An aluminium piston slides 18.85 mm back and forth in a hard-anodised bore of Ø75, and must never touch it. Your part is the band that keeps them apart.

The piston is 74.4 mm in diameter. Its groove for the band has a Ø71.8 floor and runs from 8.5 to 13.5 mm from the piston's inner face. An O-ring beside it does the sealing, so air may leak past the band. The rack on the piston presses the band sideways with up to about 1,000 N.

The bore is greased for life; expect 0 to 80 °C and 500,000 strokes each way. The band goes on by hand, without tools. There are two pistons in each drive, which makes 12,000 bands a year.

Acetal runs well on a greased anodised bore and is springy enough to snap over the piston. The ring has a 1.5 mm gap, so it can be opened over the 74.4 mm land and closes again on the groove's floor. The gap leaks air, which does no harm here.

It is 74.8 mm outside, which leaves 0.1 mm to the bore all round. The piston itself has 0.3 mm, so the band always touches first. It is 4.8 mm wide in the 5 mm groove and 1.5 mm thick.

Spread over 4.8 × 74.8 mm, 1,000 N is 2.8 MPa, a light load for acetal. Injection moulding gives the finished ring with its gap.

The model, in CadQuery:

```python
"""Guide ring."""

import cadquery as cq

CYLINDER_D = 75
GUIDE_GROOVE = (71.8, 8.5, 13.5)
BAND_PLAY = 0.2  # of the band in the bore, on the diameter


def tube(inner, outer, z0, z1):
    return (
        cq.Workplane("XY", origin=(0, 0, z0))
        .circle(outer / 2)
        .circle(inner / 2)
        .extrude(z1 - z0)
    )


groove = GUIDE_GROOVE
bore = CYLINDER_D

root, z0, z1 = groove
ring = tube(root, bore - BAND_PLAY, z0 + 0.1, z1 - 0.1).cut(
    cq.Workplane("XY").box(bore, 1.5, 4 * bore, centered=(False, True, True))
)

result = ring
```
